An unmanned aircraft's fuselage, 248 mm across inside its skin, needs a cross frame behind the wing's rear spars, 40 a year. From the fuselage axis (y sideways, z up) it meets a fuel tank that is 192 wide, round to R100 below, with R50 where its sides meet that round, and flat at z 16, with top corners of R15, and must stay 4 clear; 14 mm square longerons against the skin at 10° above and 50° below the widest line; spar blocks with M4 threads at (±87.3, 62.8) and (±90.4, 28.9); launch lugs with M5 threads at (±112.7, 3.2) and (±110.4, -22.7); two parachute plates, 4 thick, whose 16 mm tenons centre on (±10, 106); and cable looms in 26 mm holes at (±34, 100). In an 8 g landing each spar pushes 4.1 kN up or down, shared with a second frame, and spilt fuel must be able to run along the belly.

The frame has to carry spar forces round a tank that fills most of the section, so it becomes a ring. I cut it by laser from 3 mm 6061-T6: everything on it is a flat outline or a hole, and no tool is needed.

Half of 4.1 kN falls on two M4 screws, about 1.03 kN each, which bears on the sheet with 1,030 / (4 × 3) = 86 MPa. Plywood of that thickness would crush there.

The outside is R123.85, which leaves 0.15 mm for glue under the skin. The opening follows the tank at 4 mm. Notches 14.2 mm wide seat the longerons; at the lower ones about 5.5 mm of ring remains, and the bonded longeron bridges that neck. Two slots of 4.2 x 16.2 mm take the parachute plates' tenons. A 12 mm round notch at the bottom lets fuel pass. There is also a 50 mm hole above the tank.

The model, in CadQuery:

```python
"""Rear frame, flat on XY: x is sideways (the brief's y), y is up (the brief's z), and the thickness runs aft from z = 0. The origin is on the fuselage's axis."""

import math
import cadquery as cq

SIDES = (-1, 1)
BOND = 0.15  # glue line between a frame and its skin
HULL_R, HULL_WALL = 126, 2
FRAME_R = HULL_R - HULL_WALL - BOND
FRAME_T = 3
PLATE = 4
LONGERON_W = 14
UPPER_LONGERON = 10
LOWER_LONGERON = -50
LONGERON_R = math.sqrt(FRAME_R ** 2 - (LONGERON_W / 2) ** 2) - LONGERON_W / 2
LOOM_D = 26
TANK_LOOM = (34, 100)
TANK_R = 100
TANK_HALF = 96
TANK_TOP = 16
TANK_EDGE = 15
TANK_ROOM = 4
SPOOL_ANGLE = -5
LAUNCH_LUG_SCREWS = [(112, -13), (112, 13)]
LIMBER_D = 12
BRIDLE_Z = 106
CHEEK_Y = 8
CHEEK_TENON = 16
SPAR_Z, DIHEDRAL, INCIDENCE = 51, 5.3, 3.7
SPAR_RISE = 17
REAR_SPAR = (160, 14)
REAR_BLOCK_SCREW = 17
REAR_BLOCK_Y = 88
CLEAR = {3: 3.4, 4: 4.5, 5: 5.5, 6: 6.6, 8: 9}  # ISO 273 medium
SLIP = 0.2  # a laser-cut notch or slot over the longeron or tenon that is bonded in it


def pairs(*points):
    """Each point, and its twin across the centre plane."""
    return [(side * y, z) for y, z in points for side in SIDES]


def turned(x, y, degrees):
    """The point, turned anticlockwise about the origin."""
    c, s = math.cos(math.radians(degrees)), math.sin(math.radians(degrees))
    return x * c - y * s, x * s + y * c


LUG_SCREWS = pairs(*[turned(u, v, SPOOL_ANGLE) for u, v in LAUNCH_LUG_SCREWS])
REAR_BLOCK_RISE = turned(REAR_SPAR[0], REAR_SPAR[1] - SPAR_RISE, -INCIDENCE)[1]  # from the main spar's axis


def rear_block_screws():
    places = [turned(REAR_BLOCK_Y, REAR_BLOCK_RISE + v, DIHEDRAL) for v in (-REAR_BLOCK_SCREW, REAR_BLOCK_SCREW)]
    return pairs(*[(y, SPAR_Z + z) for y, z in places])


def longeron_notches():
    floor = LONGERON_R - (LONGERON_W + SLIP) / 2
    notches = cq.Workplane("XY")
    for angle in (UPPER_LONGERON, LOWER_LONGERON):
        for turn in (180 - angle, angle):
            notch = (
                cq.Workplane("XY")
                .center(floor + LONGERON_W, 0)
                .rect(2 * LONGERON_W, LONGERON_W + SLIP)
                .extrude(FRAME_T)
                .rotate((0, 0, 0), (0, 0, 1), turn)
            )
            notches = notches.add(notch)
    return notches.vals()


def tank_outline(grow=0):
    r, half, top = TANK_R + grow, TANK_HALF + grow, TANK_TOP + grow
    edge, bend = TANK_EDGE + grow, TANK_R / 2 + grow
    # centre of the bend between the flat side and the round belly, and where it meets the belly
    bend_x = half - bend
    bend_y = -math.sqrt((r - bend) ** 2 - bend_x ** 2)
    belly_x, belly_y = bend_x * r / (r - bend), bend_y * r / (r - bend)
    return (
        cq.Workplane("XY")
        .moveTo(edge - half, top)
        .lineTo(half - edge, top)
        .tangentArcPoint((half, top - edge), relative=False)
        .lineTo(half, bend_y)
        .tangentArcPoint((belly_x, belly_y), relative=False)
        .threePointArc((0, -r), (-belly_x, belly_y))
        .tangentArcPoint((-half, bend_y), relative=False)
        .lineTo(-half, top - edge)
        .tangentArcPoint((edge - half, top), relative=False)
        .close()
    )


part = (
    cq.Workplane("XY")
    .circle(FRAME_R)
    .extrude(FRAME_T)
    .cut(tank_outline(TANK_ROOM).extrude(FRAME_T))
)
for notch in longeron_notches():
    part = part.cut(cq.Workplane(obj=notch))

holes = [
    (LOOM_D, pairs(TANK_LOOM)),
    (50, [(0, 60)]),
    (CLEAR[4], rear_block_screws()),
    (CLEAR[5], LUG_SCREWS),
    (LIMBER_D, [(0, -FRAME_R)]),  # lets spilt fuel run along the belly to the drains
]
for d, places in holes:
    part = part.cut(cq.Workplane("XY").pushPoints(places).circle(d / 2).extrude(FRAME_T))

result = part.cut(
    cq.Workplane("XY")
    .pushPoints(pairs((CHEEK_Y + PLATE / 2, BRIDLE_Z)))
    .rect(PLATE + SLIP, CHEEK_TENON + SLIP)
    .extrude(FRAME_T)
)
```
